A floor robot follows walls with an infrared sensor that looks out through its bumper. We need the window in front of it, 1,000,000 a year.

Positions are from the robot's vertical centre axis and the floor.

- The bumper wall is 3 mm thick. Its outside radius is 172.5 mm at 18 mm height and 0.55 mm less at 74 mm.
- The opening has round ends, 18 mm long and 11 mm high. It is cut square to the robot's right side, centred 35 mm ahead of the axis and 56 mm up.
- The sensor's two eyes are 5 mm across, 6.4 mm apart and centred on the opening. Its face is 14 mm wide and 158 mm out from the centre line, and a knock moves the bumper 2.4 mm toward it and 2.4 mm back.
- Infrared must pass; the sensor should be hard to see.
- The outside must be flush. Furniture may strike it with 0.18 J (4 kg at 0.3 m/s).
- It is fitted from inside.

The window must pass infrared, take knocks and lie flush, so I mould it in polycarbonate, tinted with a dye that passes infrared; carbon black would block it. Its outer face follows the bumper's radius and lean.

The plug fills the opening with 0.03 to 0.11 mm of clearance a side, least at the flange's front end, and its draft lets it enter from inside. At the flange that is about 0.1 mm in all, which the size errors of plug and opening together must not exceed. Behind the wall, a flange 1.4 mm thick laps the opening by 1.5 mm all round. It sets the depth and gives about 80 mm² for adhesive. A knock pushes the window inward, so that bond carries it; an outside flange would relieve the bond, but would not be flush.

A solid plug would be about 4.5 mm thick and could sink at the face. I hollow it from behind to a 2 mm face. The hollow is about 14.5 x 7.5 mm, and the two eyes together need 11.4 x 5 mm, so both look through even thickness.

Over the sensor, the flange stays over 4 mm from its face, which leaves over 1 mm when the bumper is pushed in and back.

The part in build123d (millimetres):

```python
"""Side window."""

import math
from build123d import *

THICK = 3
PLATE = 2
DRAFT = 0.6
BODY_R, HEIGHT = 172.5, 96
SKIRT_Z = 18
SHOULDER_Z = 74
SKIN_LEAN = 0.55  # the side wall's draft
SIDE_WINDOW_W, SIDE_WINDOW_H, SIDE_WINDOW_Z, SIDE_WINDOW_X = 18, 11, 56, -35


def polar(r, angle, at=(0, 0)):
    return at[0] + r * math.cos(math.radians(angle)), at[1] + r * math.sin(math.radians(angle))


def poly(points, r=0):
    turning = sum(a[0] * b[1] - a[1] * b[0] for a, b in zip(points, [*points[1:], points[0]]))
    face = Face(Wire.make_polygon([(*p, 0) for p in (points if turning > 0 else points[::-1])]))
    return face.fillet_2d(r, face.vertices()) if r else face


def link(a, ra, b, rb):
    """Two circles and the tangents between them."""
    way = math.degrees(math.atan2(b[1] - a[1], b[0] - a[0]))
    spread = math.degrees(math.acos((ra - rb) / math.dist(a, b)))
    a1, a2, b1, b2 = polar(ra, way + spread, a), polar(ra, way - spread, a), polar(rb, way + spread, b), polar(rb, way - spread, b)
    return Face(Wire([Edge.make_three_point_arc(a1, polar(-ra, way, a), a2), Edge.make_line(a2, b2), Edge.make_three_point_arc(b2, polar(rb, way, b), b1), Edge.make_line(b1, a1)]))


def slot(a, b, width):
    return link(a, width / 2, b, width / 2)


def level(edges, *heights):
    """Those of the edges that lie level at one of the heights."""
    return ShapeList(edge for edge in edges if any(all(abs((edge @ t).Z - z) < 1e-3 for t in (0, 0.3, 0.6)) for z in heights))


def prisms(outlines, z0, z1, draft=DRAFT, on=Plane.XY, r=0):
    """The outlines extruded from z0 to z1, narrowing toward z1 by the draft; r rounds the edges of that end."""
    solids, up = [], 1 if z1 > z0 else -1
    for outline in outlines if isinstance(outlines, list) else [outlines]:
        for face in outline.faces():
            solid = Solid.extrude(face.translate((0, 0, z0)), (0, 0, z1 - z0))
            if draft:
                sides = [f for f in solid.faces() if abs(f.normal_at().Z) < 0.5]
                solid = solid.draft(sides, Plane((0, 0, z0), z_dir=(0, 0, up)), draft)
            if r:
                solid = solid.fillet(r, level(solid.edges(), z1))
            solids.append(solid if on is Plane.XY else solid.moved(Location(on)))
    return solids


def profile(points):
    """A polygon; a third number rounds that corner."""
    face = poly([p[:2] for p in points])
    for x, y, *corner in points:
        if corner:
            face = face.fillet_2d(corner[0], [face.vertices().sort_by_distance((x, y, 0))[0]])
    return face


def lathed(points, at=(0, 0), angle=360, start=0):
    """A profile of (radius, height) revolved about z."""
    return Solid.revolve(profile(points).rotate(Axis.X, 90), angle, Axis.Z).rotate(Axis.Z, start).translate((*at, 0))


FROM_RIGHT = Plane(origin=(0, 0, 0), x_dir=(-1, 0, 0), z_dir=(0, 1, 0))


def window_outline(width, height, at, play=0.0):
    reach = (width - height) / 2
    return slot((at[0] - reach, at[1]), (at[0] + reach, at[1]), height + 2 * play)


def side_opening(play=0.0):
    return window_outline(SIDE_WINDOW_W, SIDE_WINDOW_H, (-SIDE_WINDOW_X, SIDE_WINDOW_Z), play)


PANE_R, PANE_FLANGE = BODY_R - THICK - 0.06, 1.4


def skin_layer(r0, r1):
    """A layer that leans like the side wall, between two radii taken at the skirt."""
    return lathed([(r - SKIN_LEAN * (z - SKIRT_Z) / (SHOULDER_Z - SKIRT_Z), z) for r, z in ((r0, 0), (r1, 0), (r1, HEIGHT), (r0, HEIGHT))])


def pane(opening, frame, toward):
    """A window that fills its opening in the bumper, hollowed from behind, with a flange behind the wall."""
    add(prisms(opening(0), 160, 180, DRAFT, toward)[0] & skin_layer(PANE_R - 0.5, BODY_R))
    add(prisms(frame, 150, 180, 0, toward)[0] & skin_layer(PANE_R - PANE_FLANGE, PANE_R))
    add(prisms(opening(-1.7), 160, 180, DRAFT, toward)[0] & skin_layer(PANE_R - 3, BODY_R - PLATE), mode=Mode.SUBTRACT)


with BuildPart() as window:
    pane(side_opening, side_opening(1.5), FROM_RIGHT)

result = window.part
```
